A patrol robot's battery drawer plugs itself in at the end of its travel, and this part holds the fixed socket across the bay. Take as datum the socket's seat plane, on the bay's centre line, level with the lower wall threads. The bay's side walls are 264 mm apart; each has two M5 threads 28 mm ahead of the seat plane, at heights 0 and 32 mm. The socket sits 42 mm left of centre, 30 mm up, and needs two M4 threads 66 mm apart, level with each other. The drawer's front comes within 6 mm behind the seat plane, the tub's front wall is 49 mm ahead of it, and rails run 21 mm below datum. The drawer's front is 216 mm wide and its top edge lies 7 mm above datum; pushed 4 mm further in, its plug meets the bottom of the socket. A 16 kg drawer slammed home at 0.3 m/s ends on the socket. 200 are needed a year, for a sealed but cold and sometimes damp bay.

The socket needs a flat seat between two walls, and the only threads given are in those walls. One strip of 3 mm 5052 aluminium, laser cut and bent twice into a U, gives seat and feet in one piece. The web is 60 mm high; the legs are 43 mm long and turn forward, clear of the drawer. A U exactly as wide as the bay would have no play for the scatter of its bends, and might jam between the walls. So it is 263 mm wide outside, 1 mm less than the bay, and shims as large as the feet fill what is left before the screws are tightened.

The slammed drawer brings 0.5 x 16 x 0.3² = 0.7 J. With its ends held, the web yields about 0.73 mm per 100 N at the socket, so on the socket alone it would bend 3.2 mm and peak near 440 N. That is about 190 MPa at the nearer wall, only just under the sheet's 193 MPa yield. After about 2 mm, though, the drawer's front also meets the web near the walls and stops harder, so a slam is to be tested. The web works as a spring here, and a stiffer one would pass a harder knock into the plug.

The feet have 5.5 mm clearance holes, which leave a little room to line the socket up. The two M4 threads are tapped after cutting.

The part in FreeCAD (millimetres):

```python
"""Tray buffer."""

import FreeCAD as App
import Part
from FreeCAD import Vector

CLEAR = {2: 2.4, 2.5: 2.9, 3: 3.4, 4: 4.5, 5: 5.5, 6: 6.6, 8: 9, 12: 12.3, 16: 16.3, 22: 22.3}
TUB_Y = 140
SIDE_T = 8
TUB_IN = TUB_Y - SIDE_T
TRAY_FRONT = -232
BUFFER_T, BUFFER_H, BUFFER_Z, BUFFER_LEG, BUFFER_GAP, BUFFER_SCREWS = 3, 60, 234, 43, 6, [(-266, 218), (-266, 250)]  # the gap to the tray takes the tub's 3 mm of scatter
BATTERY_SOCKET = (54, 26, 29)
BATTERY_PLUG_AT = (-42, 248)
EAR, EAR_T = 6, 2


def pierce(shape, places, way, d, reach=14):
    return shape.cut([Part.makeCylinder(d / 2, reach, p - way * (reach / 2), way) for p in places])


def bend_radius(t):
    return 1.5 * t


def bent(line, t, width, r=None):
    """Sheet bent along a middle line of (x, z) points, extruded to both sides of y = 0."""
    points = [Vector(x, 0, z) for x, z in line]
    ways = [(b - a).normalize() for a, b in zip(points, points[1:])]
    lefts = [Vector(-w.z, 0, w.x) for w in ways]
    mitres = [lefts[0], *((a + b) * (1 / (1 + a.dot(b))) for a, b in zip(lefts, lefts[1:])), lefts[-1]]
    faces = {side: [p + m * (side * t / 2) for p, m in zip(points, mitres)] for side in (1, -1)}
    outline = [*faces[-1], *reversed(faces[1]), faces[-1][0]]
    section = Part.Face(Part.makePolygon(outline))
    section.translate(Vector(0, -width / 2, 0))
    sheet = section.extrude(Vector(0, width, 0))
    for k, (left, way) in enumerate(zip(lefts, ways[1:]), 1):
        for side in (1, -1):
            inside = side * left.dot(way) > 0
            corner = faces[side][k]
            edge = min(sheet.Edges, key=lambda e: e.CenterOfMass.distanceToPoint(corner))
            sheet = sheet.makeFillet((r or bend_radius(t)) + (0 if inside else t), [edge])
    return sheet


BUFFER_X = TRAY_FRONT - BUFFER_GAP
BUFFER_HALF = TUB_IN - 0.5  # half of the outside width; the bends' scatter gets 1 mm of play, shimmed at the feet
BUFFER_LINE = [(BUFFER_X - x, side * (BUFFER_HALF - BUFFER_T / 2)) for x, side in [(BUFFER_LEG, -1), (BUFFER_T / 2, -1), (BUFFER_T / 2, 1), (BUFFER_LEG, 1)]]
BUFFER_FEET = [Vector(x, z - BUFFER_Z, side * (BUFFER_HALF - BUFFER_T)) for side in (-1, 1) for x, z in BUFFER_SCREWS]
SOCKET_SEAT = Vector(BUFFER_X, BATTERY_PLUG_AT[1] - BUFFER_Z, -BATTERY_PLUG_AT[0])


def ears(length):
    return [Vector(EAR_T, 0, k * (length / 2 + EAR)) for k in (-1, 1)]


def make_tray_buffer():
    """Carries the battery's socket. The drawer, once home, stands clear of it.
    Here y points up, z to the left and -x forward. The seat plane is x = -238, the bay's centre line z = 0, and the lower wall threads lie at y = -16."""
    buffer = bent(BUFFER_LINE, BUFFER_T, BUFFER_H)
    buffer = pierce(buffer, BUFFER_FEET, Vector(0, 0, 1), CLEAR[5])
    buffer = pierce(buffer, [SOCKET_SEAT + ear for ear in ears(BATTERY_SOCKET[0])], Vector(1, 0, 0), 4)
    return buffer


result = make_tray_buffer()
Part.show(result)
```
